Join the parts inside a crane's control handle. Datum: handle axis; x to the right, y to the rear.

- Above: a 64 mm swivel barrel with four M6 threads on a 48 mm circle, on the axes.
- Below: a 60 mm load housing with matching clearance holes. The load, 2.6 kN in the overload test, pulls it down, away from the barrel.
- Shell: screwed down from above by four M4 screws on a 74 mm circle, the first 60° from x. Inside it is 99 x 93 mm, with 30.5 mm corners.
- Grip sensor: hangs below on two M5 screws at x = -24.5 and -34.5, y = 32; up to 500 N up or down.
- Its overload stop: an M6 stud at x = 37, y = 0.
- A 4 mm cable passes at x = -35, y = -10.
- 150 a year.

Everything in the handle meets at this plate, so it is mostly a pattern of holes. It is laser-cut from 12 mm S235. The holes are then drilled and tapped in a jig, and the plate is zinc-plated.

The main load doesn't bend it. Long M6 screws run from the load housing through four 6.6 mm holes into the barrel, and only clamp the plate between the two.

The hand's force does hang on it: 500 N, on a seat 43.5 mm off the axis. The 12 mm thickness keeps the sensor's seat stiff and leaves ample thread for its M5 screws. The M6 stud and the shell's M4 screws have their threads in it too.

At 96 x 90 mm with 29 mm corners it goes into the shell with 1.5 mm to spare on each side. The cable's 6 mm hole lies just outside the barrel.

The part in CadQuery (millimetres):

```python
"""Cell plate."""

import math
import cadquery as cq

CLEAR = {3: 3.4, 4: 4.5, 5: 5.5, 6: 6.6, 8: 9, 10: 11, 12: 13, 16: 17.5}  # clearance holes for metric screws, by thread size
BARREL_PCD = 48
CELL_PLATE, SHELL_PCD, CELL_WIRE = (96, 90, 12), 74, (-35, -10)
GRIP_CELL_Y = 32
GRIP_CELL_XS = (24.5, 34.5)
GRIP_STOP_X = 37
SHELL_CROWN = (106, 100, 34)


def sin(degrees):
    return math.sin(math.radians(degrees))


def cos(degrees):
    return math.cos(math.radians(degrees))


def polar(radius, degrees):
    return radius * cos(degrees), radius * sin(degrees)


def circle_of(pcd, count=4, first=45):
    return [polar(pcd / 2, first + 360 * k / count) for k in range(count)]


BARREL_SCREWS, CROWN_SCREWS = circle_of(BARREL_PCD, first=0), circle_of(SHELL_PCD, first=60)
FIXED_END = [(-x, GRIP_CELL_Y) for x in GRIP_CELL_XS]  # the grip cell's screws
size = CELL_PLATE
corner = SHELL_CROWN[2] - 5

result = (
    cq.Workplane("XY")
    .box(*size, centered=(True, True, False))
    .edges("|Z")
    .fillet(corner)
    .faces(">Z")
    .workplane(origin=(0, 0, 0))
    .pushPoints([(GRIP_STOP_X, 0), CELL_WIRE])
    .hole(6)
    .pushPoints(FIXED_END)
    .hole(5)
    .pushPoints(CROWN_SCREWS)
    .hole(4)
    .pushPoints(BARREL_SCREWS)
    .hole(CLEAR[6])
)
```
